- A wheeled carriage tends to lift its rear wheels when its load sits at the front. This part, one on each side at the rear wheel, catches a fixed rail and stops that.
- It sits on the inner face of an upright lug on the carriage. That face is the datum.
- The rail's flat underside starts 5 mm inboard of the face. At 27 mm a web hangs down from it.
- The carriage travels 1,380 mm and may spread outward by up to 6 mm under load.
- In normal running nothing may rub. The wheelbase is 930 mm, and the carriage's nose, 270 mm ahead of the front wheels, may dip 3 mm at most.
- Upward force: 2 kN on each.
- 24 a year.

The space between lug and web is 27 mm. A block 22 mm long reaches 17 mm under the rail and stays 5 mm off the web. If the carriage spreads by 6 mm, 11 mm of overlap remain.

It runs 4 mm below the rail, so it doesn't touch in normal use. When the rear wheels do lift, the nose dips only 4 x 270 / 930 = 1.2 mm.

The block is 50 mm long in the direction of travel and 20 high. Even with the force at its tip, the root sees 2,000 x 22 / (50 x 20² / 6) = 13 MPa. S235 flat bar, sawn to length and welded to the lug, is all it takes.

The model, in build123d:

```python
"""Keeper. It runs under the hold-down rail, so that drums on the nose can't lift the rear wheels."""

from build123d import *

KEEPER = (50, 20, 22)


def field(x0, x1, y0, y1, radius=0, mode=Mode.ADD):
    """In a sketch: a rectangle by its edges."""
    with Locations(((x0 + x1) / 2, (y0 + y1) / 2)):
        if radius:
            RectangleRounded(x1 - x0, y1 - y0, radius, mode=mode)
        else:
            Rectangle(x1 - x0, y1 - y0, mode=mode)


def holes(d, centres):
    """In a sketch: round holes."""
    with Locations(*centres):
        Circle(d / 2, mode=Mode.SUBTRACT)


def plate(edges, t, *drilled, radius=3):
    """A rectangular plate on z = 0. drilled: pairs of a diameter and its centres."""
    with BuildPart() as piece:
        with BuildSketch():
            field(*edges, radius)
            for d, centres in drilled:
                holes(d, centres)
        extrude(amount=t)
    return piece.part


def about(w, h):
    return -w / 2, w / 2, -h / 2, h / 2


result = plate(about(*KEEPER[:2]), KEEPER[2], radius=0)
```
